This beam is the lower half of an L-shaped arm: it carries a turntable and hides its drive. x runs from the turntable's axis, z up from the beam's underside. A 60 mm wide upright stands at z 24 from x −118 to −94, its front sloping out at 45° to x −91 at z 27, with M4 threads at x −110 and −99, y ±20, two 4 mm dowels at x −104.5, y ±12, and an 11 mm wide cable channel. On the axis sit two 25 × 37 × 7 bearings with a 0.46 mm shim between them, topping out at z 26.7. A 35 mm square motor, 12.5 mm thick, stands on z 12.5 at x −69. Its belt runs below, round a pulley with a 53.5 mm disc. Four parts are screwed on from below: the motor's 3 mm plate at z 12.5, with M3 at x −75 and −63, y ±24.3; the bearings' retainer, with three M2.5 on a 22 mm radius, the first on +x; a 20 × 17 mm index board that reads the disc, at z 14.6 and x −31.3, with M2 at x −38.3 and −31.3, y −5.5; and a 1.52 mm cover, flush with the underside, with M2 at x −91.5 and −28, y ±25. The turntable's underside is at z 27.5, with a recess 44 mm across and 1.5 mm deep. Keep within 70 mm width. Load: 25 N on the axis, with almost no sag. Matting powder settles on everything. 300 a year.

Stiffness and a true bearing seat matter most here, and 300 a year doesn't pay for a casting tool. So the foot is milled from 6061 flat bar, the hollow and bearing seat first, then the top, and satin anodised.

It is 60 mm wide like the upright, with a 30 mm radius nose round the turntable. From below, a 12.5 mm deep room with 2.5 mm walls takes the belt. Above it the motor's pocket goes up to z 25.5, leaving a 1.5 mm roof. Beside that pocket the walls are 8.5 mm thick. At the weakest section, through the heel, the second moment is about 12,000 mm⁴, so 25 N sags the beam by roughly 0.01 mm.

The bearings enter from below against a 1.8 mm lip. A 42 mm boss rises 1 mm into the turntable's recess, so powder must climb over it. The heel has a 5 mm flange with one round dowel hole and one slot, so the pitches needn't match exactly.

The part in FreeCAD (millimetres):

```python
"""Foot."""

import math
import FreeCAD as App
import Part
from FreeCAD import Vector

PITCH = {2: 0.4, 2.5: 0.45, 3: 0.5, 4: 0.7, 5: 0.8, 8: 1.25}  # ISO metric coarse
CLEARANCE = {2: 2.4, 2.5: 2.9, 3: 3.4, 4: 4.5, 5: 5.5}  # ISO 273 medium
LEAD_IN = 0.4
EDGE_BREAK = 0.3
DOWEL_SLIP = 4.03
DOWEL_SLOT = 5  # the second dowel of a pair stands in a slot, so that the two pitches needn't agree
CUTTER_L = 5
SHEET = 1.52
WALL_GAP = 1
ARM_W, ARM_T, ARM_CHAMFER = 60, 27, 3
TABLE_X = 119  # from the wall behind the arm to the turntable's axis
HEEL_T = ARM_T - ARM_CHAMFER
HEEL_X = WALL_GAP - TABLE_X
MITRE_GAP = 0.2  # the mitre stands clear, so that only seat and dowels place the upright on the foot
MITRE_X = HEEL_X + HEEL_T + MITRE_GAP
COVER_RIM = 1.3
COVER_THREAD = 5.5
CHANNEL_W = 11
HEEL_SCREWS = [(depth, y) for depth in (8, 19) for y in (-20, 20)]  # from the arm's back
HEEL_DOWELS = [(ARM_T / 2, -12), (ARM_T / 2, 12)]
HEEL_WINDOW = (HEEL_X + 4, HEEL_X + 19, -CHANNEL_W / 2, CHANNEL_W / 2)
HEEL_POCKET = (HEEL_X + 3, -84, -24.5, 24.5)
HEEL_FLANGE = 5
FOOT_WALL, FOOT_ROOF = 2.5, 1.5
LEDGE_Z = 12.5  # motor plate and retainer are screwed on here
MOTOR_POCKET = (-89, -24, -21.5, 21.5)
FOOT_COVER_SCREWS = [(x, y) for x in (-91.5, -28) for y in (-25, 25)]
COVER_BOSS_R = 3.2
BOSS_D, BOSS_H, BOSS_BORE = 42, 1.5, 34  # rises into the turntable's recess
INDEX_SEAT = (-45, -20.8, -12, 12)
INDEX_SEAT_Z = 14.6
INDEX_PAD = (-42, -20, -8.5, 8.5)
BELT_PITCH = 2
TABLE_TEETH = (16, 80)
TABLE_BELT_TEETH = 120
B6805 = (25, 37, 7)  # ISO 15: bore, outside, width
SHIM_T = 0.46  # parts the outer rings, so that the inner ones never touch
RINGS_PROUD = 0.3  # of the ledge, so that the retainer clamps even two rings of the least width
RETAINER_TOP_Z = LEDGE_Z - RINGS_PROUD
BEARING_TOP_Z = RETAINER_TOP_Z + 2 * B6805[2] + SHIM_T
RETAINER_SCREW_R = 22
PLATE_SCREW_X = 6
PLATE_SCREW_Y = 24.3
INDEX_BOARD_X = -31.3
INDEX_SCREWS = [(-7, -5.5), (0, -5.5)]  # from the board's middle
UP = Vector(0, 0, 1)
DOWN = Vector(0, 0, -1)
ARC_MID = 1 - math.sqrt(0.5)  # how far a round corner's middle lies from either side, per radius


def polar(radius, angles):
    return [(radius * math.cos(math.radians(a)), radius * math.sin(math.radians(a))) for a in angles]


def line(a, b):
    return Part.LineSegment(Vector(*a), Vector(*b)).toShape()


def arc(a, b, c):
    return Part.Arc(Vector(*a), Vector(*b), Vector(*c)).toShape()


def face(edges):
    return Part.Face(Part.Wire(Part.sortEdges(edges)[0]))


def outline(*corners):
    """A closed outline through right-angled corners (x, y, radius)."""
    points = [Vector(x, y, 0) for x, y, _ in corners]
    edges, ends = [], []
    for i, (_, _, radius) in enumerate(corners):
        point = points[i]
        back = (points[i - 1] - point).normalize()
        ahead = (points[(i + 1) % len(points)] - point).normalize()
        start, end = point + back * radius, point + ahead * radius
        if radius:
            edges.append(arc(start, point + (back + ahead) * (radius * ARC_MID), end))
        ends.append((start, end))
    for i in range(len(ends)):
        edges.append(line(ends[i - 1][1], ends[i][0]))
    return face(edges)


def window(x0, x1, y0, y1, radius=0):
    """A rectangle between these edges, with round corners."""
    return outline((x0, y0, radius), (x1, y0, radius), (x1, y1, radius), (x0, y1, radius))


def pad(sketch, z0, z1):
    """Extrudes the sketch from z0 to z1."""
    return sketch.translated(Vector(0, 0, z0)).extrude(Vector(0, 0, z1 - z0))


def drilled(place, into, d, depth):
    return Part.makeCylinder(d / 2, depth, place, into)


def bored(place, into, d, depth, lead_in=EDGE_BREAK):
    """A fitting hole with a chamfered mouth."""
    return [drilled(place, into, d, depth), Part.makeCone(d / 2 + lead_in, d / 2, lead_in, place, into)]


def dowel_slot(place, lead_in=0):
    r = DOWEL_SLIP / 2 + lead_in
    h = (DOWEL_SLOT - DOWEL_SLIP) / 2
    slot = Part.Wire([
        arc((r, h, 0), (0, h + r, 0), (-r, h, 0)),
        line((-r, h, 0), (-r, -h, 0)),
        arc((-r, -h, 0), (0, -h - r, 0), (r, -h, 0)),
        line((r, -h, 0), (r, h, 0)),
    ])
    return slot.translated(place)


def slotted(place, depth):
    """A dowel's slot along y, with a chamfered mouth."""
    mouth = [dowel_slot(place, EDGE_BREAK), dowel_slot(place + DOWN * EDGE_BREAK)]
    return [Part.Face(dowel_slot(place)).extrude(DOWN * depth), Part.makeLoft(mouth, True, True)]


def dowel_seats(places, depth):
    """For two dowels that lie along y: a round hole and a slot, with chamfered mouths."""
    return bored(places[0], DOWN, DOWEL_SLIP, depth) + slotted(places[1], depth)


def tapped(place, into, d, depth):
    """A blind thread, drilled three pitches deeper."""
    return [drilled(place, into, d, depth), drilled(place, into, d - PITCH[d], depth + 3 * PITCH[d])]


def pitch_radius(teeth):
    return teeth * BELT_PITCH / (2 * math.pi)


def centre_distance(teeth, belt_teeth):
    """Between two pulleys that a belt of so many teeth fits."""
    small, large = map(pitch_radius, teeth)
    distance = belt_teeth * BELT_PITCH / 4
    for _ in range(40):
        slope = math.asin((large - small) / distance)
        distance = (belt_teeth * BELT_PITCH - math.pi * (large + small) - 2 * slope * (large - small)) / (2 * math.cos(slope))
    return distance


TABLE_CENTRES = centre_distance(TABLE_TEETH, TABLE_BELT_TEETH)
PLATE_SLOTS = [(x, y) for x in (-PLATE_SCREW_X, PLATE_SCREW_X) for y in (-PLATE_SCREW_Y, PLATE_SCREW_Y)]
PLATE_SCREWS = [(x - TABLE_CENTRES, y) for x, y in PLATE_SLOTS]
RETAINER_SCREWS = polar(RETAINER_SCREW_R, [0, 120, 240])
FOOT_INDEX_SCREWS = [(INDEX_BOARD_X + x, y) for x, y in INDEX_SCREWS]
FOOT_HEEL_SCREWS = [(HEEL_X + depth, y) for depth, y in HEEL_SCREWS]
FOOT_DOWELS = [(HEEL_X + depth, y) for depth, y in HEEL_DOWELS]


def foot_outline(inset=0, corner=0, heel=HEEL_X, bosses=()):
    """Bosses, given by their x from the round end on, dent both sides, with round corners beside them."""
    r = ARM_W / 2 - inset
    x0 = heel + inset
    edges = [arc((0, -r, 0), (r, 0, 0), (0, r, 0)), line((x0, corner - r, 0), (x0, r - corner, 0))]
    for side in (-1, 1):
        x = 0
        for boss_x in bosses:
            boss_y = FOOT_COVER_SCREWS[-1][1]
            dy = boss_y - (r - corner)
            dx = math.sqrt((COVER_BOSS_R + corner) ** 2 - dy ** 2)
            share = COVER_BOSS_R / (COVER_BOSS_R + corner)
            touch_x, touch_y = dx * share, side * (boss_y - dy * share)
            mid_x, mid_y = dx - corner * math.sqrt(0.5), side * (r - corner * ARC_MID)
            edges += [
                line((x, side * r, 0), (boss_x + dx, side * r, 0)),
                arc((boss_x + dx, side * r, 0), (boss_x + mid_x, mid_y, 0), (boss_x + touch_x, touch_y, 0)),
                arc((boss_x + touch_x, touch_y, 0), (boss_x, side * (boss_y - COVER_BOSS_R), 0), (boss_x - touch_x, touch_y, 0)),
                arc((boss_x - touch_x, touch_y, 0), (boss_x - mid_x, mid_y, 0), (boss_x - dx, side * r, 0)),
            ]
            x = boss_x - dx
        edges.append(line((x, side * r, 0), (x0 + corner, side * r, 0)))
        if corner:
            mid = (x0 + corner * ARC_MID, side * (r - corner * ARC_MID), 0)
            edges.append(arc((x0 + corner, side * r, 0), mid, (x0, side * (r - corner), 0)))
    return face(edges)


def belt_room():
    """The hollow under the ledges, less the bosses for the cover's screws."""
    bosses = sorted({x for x, _ in FOOT_COVER_SCREWS}, reverse=True)
    return foot_outline(FOOT_WALL, CUTTER_L, bosses=bosses)


def heel_pocket():
    x0, x1, y0, y1 = HEEL_POCKET
    step, side = FOOT_COVER_SCREWS[0][0] - COVER_BOSS_R, MOTOR_POCKET[3]
    return [window(x0, step, y0, y1, CUTTER_L), window(x0, x1 + CUTTER_L, -side, side, CUTTER_L)]


def motor_pocket():
    """Room for the motor, with a bay on each side of the index board's pad."""
    x0, x1, _, y1 = MOTOR_POCKET
    pad_x, _, _, pad_y = INDEX_PAD
    half = [(x0, y1, CUTTER_L), (x1, y1, CUTTER_L), (x1, pad_y, CUTTER_L), (pad_x, pad_y, 2)]
    return outline(*half, *[(x, -y, r) for x, y, r in half[::-1]])


FOOT_THREADS = [(FOOT_COVER_SCREWS, SHEET, 2, COVER_THREAD), (FOOT_INDEX_SCREWS, INDEX_SEAT_Z, 2, 5), (RETAINER_SCREWS, LEDGE_Z, 2.5, 7), (PLATE_SCREWS, LEDGE_Z, 3, 7.5)]

foot = pad(foot_outline(heel=MITRE_X), 0, ARM_T)
foot = foot.makeChamfer(ARM_CHAMFER, [e for e in foot.Edges if e.BoundBox.ZMin > ARM_T - 0.01])
foot = foot.fuse(pad(window(HEEL_X, MITRE_X, -ARM_W / 2, ARM_W / 2), 0, HEEL_T))
foot = foot.fuse(Part.makeCylinder(BOSS_D / 2, BOSS_H, Vector(0, 0, ARM_T))).removeSplitter()

cuts = [pad(foot_outline(COVER_RIM, CUTTER_L), 0, SHEET)]
cuts.append(pad(belt_room(), 0, LEDGE_Z))
cuts += [pad(sketch, 0, HEEL_T - HEEL_FLANGE) for sketch in heel_pocket()]
cuts.append(pad(motor_pocket(), 0, ARM_T - FOOT_ROOF))
cuts.append(pad(window(*INDEX_SEAT, CUTTER_L), 0, INDEX_SEAT_Z))
cuts.append(pad(window(*HEEL_WINDOW, CUTTER_L), 0, HEEL_T))
# two 6805 bearings
cuts += bored(Vector(0, 0, LEDGE_Z), UP, B6805[1], BEARING_TOP_Z - LEDGE_Z, LEAD_IN)
cuts.append(drilled(Vector(0, 0, LEDGE_Z), UP, BOSS_BORE, ARM_T))
for points, z, d, depth in FOOT_THREADS:
    for x, y in points:
        cuts += tapped(Vector(x, y, z), UP, d, depth)
for x, y in FOOT_HEEL_SCREWS:
    cuts.append(drilled(Vector(x, y, HEEL_T), DOWN, CLEARANCE[4], HEEL_FLANGE))
cuts += dowel_seats([Vector(x, y, HEEL_T) for x, y in FOOT_DOWELS], HEEL_FLANGE)

for tool in cuts:
    foot = foot.cut(tool)

result = foot.removeSplitter()
Part.show(result)
```
